This part lines the opening for the mains button in an audio unit's front panel, guides the button, and keeps a lamp guide in place. Millimetres from the button's axis at the panel's rear face.
- Panel: 3 thick, opening 21 wide x 17.6 high.
- Button: 18 x 14.6, sliding 3.5. Its rear flange, 20 x 16.6, has its front face 4.8 behind the panel at rest, and must not come out through the front.
- Lamp guide: flange 12 x 7 x 1.5 against the panel's rear, 17 above the axis, with a gate stub of up to 0.7 at its edge. Its 5.1 x 2.1 bar runs on backward.
- Behind the panel, two steel edges, 2 away, span heights -11.2 to -10.2 and 23.8 to 24.8. Panel flanges limit the height to between -11.4 and 24.8.
- Free width: 17 each side.
- A 50 N shove on the button; no visible fasteners. 4,000 a year.

Guiding a button and trapping a lamp guide behind the same panel can be one moulding, in black ABS.

A tube passes through the opening with 0.2 mm of play and ends 0.5 mm proud of the panel. It also runs 3 mm back, so the button is guided over 6.5 mm. The bore is 18.4 x 15 mm at the panel's rear face and opens slightly toward both ends for draft. The button's 20 mm flange cannot pass it.

The plate behind the panel is 25 x 35.4 mm and 1.5 mm thick. It is tall enough to reach in front of both steel edges, which catch it with 0.5 mm to spare. No screw is needed; tape only stops rattle.

Above the tube, the plate thickens to 3 mm round a pocket of 13.4 x 8.4 mm, 1.5 mm deep. This holds the lamp guide's flange and leaves 0.7 mm for its gate stub. A slot in the back wall lets the bar through.

The part in CadQuery (millimetres):

```python
"""Power surround. Its plate is caught between the panel and the two steel edges behind it, and holds the lamp guide in a pocket."""

import cadquery as cq

T = 1
FOOT_H = 5
FLOOR = FOOT_H + T  # inside face
ROOF = FLOOR + 38.5  # inside face
PANEL_T = 3
MID = FLOOR + 18.2
LEDGE_T = 2.5
CHANNEL_TOP = ROOF - LEDGE_T
POWER_Z = MID - 7
LAMP_Z = MID + 10
POWER_HOLE = (21, 17.6)
LAMP_HOLE = (5.5, 2.5)
LAMP_FLANGE, GATE_ROOM = (12, 7), 0.7  # of the lamp guide, and the room round it for the stub of its gate
WINDOW_R = 1.5
WALL = 1.5
FINE_DRAFT = 0.5
PLAY = 0.2
BUTTON = (18, 14.6)


def rounded(size, r):
    return cq.Sketch().rect(*size).vertices().fillet(r)


def lamp_pocket(wall=0):
    """The room for the lamp guide's flange in the surround's plate, or the wall round that room."""
    outline = rounded([s + 2 * (GATE_ROOM + wall) for s in LAMP_FLANGE], 1 + wall)
    return (
        cq.Workplane("XY", origin=(0, LAMP_Z - POWER_Z, 0))
        .placeSketch(outline)
        .extrude(-WALL - wall, taper=3)
    )


low, high = FLOOR + PLAY - POWER_Z, CHANNEL_TOP - 2 * PLAY - POWER_Z
surround = (
    cq.Workplane("XY", origin=(0, (low + high) / 2, 0))
    .placeSketch(rounded((POWER_HOLE[0] + 4, high - low), 1))
    .extrude(-WALL)
    .union(lamp_pocket(WALL))
    .cut(lamp_pocket())
)
lamp_hole = (
    cq.Workplane("XY", origin=(0, LAMP_Z - POWER_Z, 0))
    .slot2D(*LAMP_HOLE)
    .extrude(-2 * WALL)
)
surround = surround.cut(lamp_hole)
for reach in (PANEL_T + 0.5, -3):
    sleeve = (
        cq.Workplane("XY")
        .placeSketch(rounded([s - 2 * PLAY for s in POWER_HOLE], WINDOW_R))
        .extrude(reach, taper=FINE_DRAFT)
    )
    window = (
        cq.Workplane("XY")
        .placeSketch(rounded([s + 2 * PLAY for s in BUTTON], 1.2))
        .extrude(reach, taper=-FINE_DRAFT)
    )
    surround = surround.union(sleeve).cut(window)

result = surround
```
